We need a small support inside a lead-trimming machine, on which the operator hangs the box for finished components. It goes on the front of a flat 10 mm board that has two 3.4 mm holes, 20 mm apart on a level line. Take the point midway between them as datum.

A carriage passes overhead: its underside is 6 mm above the datum, and its rear face 13 mm ahead of the board. The box may hold a whole tube of 42 components at 20 g, so allow 9 N with the box itself, hung anywhere out to the front edge. The operator lifts the box off by hand, in a dry room. Two are wanted a year.

An L with a lip carries the weight and keeps the box on: a back plate 4 mm thick against the board, a shelf 4 mm thick reaching 17 mm out, and a lip 3 mm high and 2 mm thick along its whole front edge. It is 29 mm wide, enough for both screws.

The worst load is 9 N at the front edge, 13 mm from the plate. That gives 9 x 13 / (29 x 4² / 6) = 1.5 MPa at the root, little for PETG. I print it standing on one end, so the layers follow the L and the load doesn't pull them apart; a brim steadies the small footprint.

The shelf's top lies 6.5 mm below the screws and the plate ends 4.5 mm above them, which stays under the passing carriage. The inner corner at the plate has a 0.8 mm radius.

On a plain L, only friction would keep the box from sliding off the front. If its weight hangs, say, 30 mm ahead of its hook and it leans on the board 60 mm lower, the hook is pulled forward with 9 x 30 / 60 = 4.5 N, while friction at 0.3 holds 2.7 N. So the box's hook drops behind the lip. Even the whole 4.5 N at the lip's top gives only 4.5 x 3 / (29 x 2² / 6) = 0.7 MPa at its root. The shelf lies just low enough for the screws' 5.5 mm heads to pass over the lip with 0.75 mm to spare.

CAD program (build123d, mm):

```python
"""Ledge."""

import math
from functools import cache
from build123d import *

X, Y, Z = Vector(1, 0, 0), Vector(0, 1, 0), Vector(0, 0, 1)
SIDES = (-1, 1)
CUT = Mode.SUBTRACT
M3_CLEAR = 3.4
LEDGE_PITCH = 20
LEDGE = 4


def aim(at, way, across=None):
    """A place at a point, with its z along way."""
    way = Vector(way).normalized()
    return Location(Plane(Vector(at), across or (Y if abs(way.X) > 0.9 else X), way))


def about(half, middle=0):
    return middle - half, middle + half


def boss(d, at, way, length, mode=Mode.ADD):
    with Locations(aim(at, way)):
        Cylinder(d / 2, length, align=(Align.CENTER, Align.CENTER, Align.MIN), mode=mode)


def bore(d, at, way, depth):
    boss(d, at, way, depth, CUT)


def outline(points):
    """A face in XY from corners (x, y) or (x, y, radius), its normal up."""
    turn = sum(a[0] * b[1] - b[0] * a[1] for a, b in zip(points, [*points[1:], points[0]]))
    face = Face(Wire.make_polygon([p[:2] for p in (points if turn > 0 else points[::-1])]))
    for x, y, radius in (p for p in points if len(p) == 3):
        face = face.fillet_2d(radius, [min(face.vertices(), key=lambda v: math.hypot(v.X - x, v.Y - y))])
    return face


def prism(points, axis, span, mode=Mode.ADD, at=Location()):
    """An outline extruded between two values: (y, z) along "x", (x, z) along "y", (x, y) along "z"."""
    plane, way = {"x": (Plane.YZ, X), "y": (Plane.XZ, Y), "z": (Plane.XY, Z)}[axis]
    face = outline(points).moved(at * Pos(way * span[0]) * Location(plane))
    extrude(face, span[1] - span[0], dir=(at * Pos(way)).position - at.position, mode=mode)


@cache
def make_ledge():
    """The box for finished parts hangs on it. Origin: on the wall, between the screws."""
    with BuildPart() as ledge:
        # the lip in front keeps the box's hook on; the screws' heads pass over it
        prism([(0, 4.5), (-LEDGE, 4.5), (-LEDGE, -6.5, 0.8), (-15, -6.5), (-15, -3.5), (-17, -3.5), (-17, -6.5 - LEDGE), (0, -6.5 - LEDGE)], "x", about(14.5))
        for s in SIDES:
            bore(M3_CLEAR, (s * LEDGE_PITCH / 2, 0, 0), -Y, LEDGE)
    return ledge.part


result = make_ledge()
```
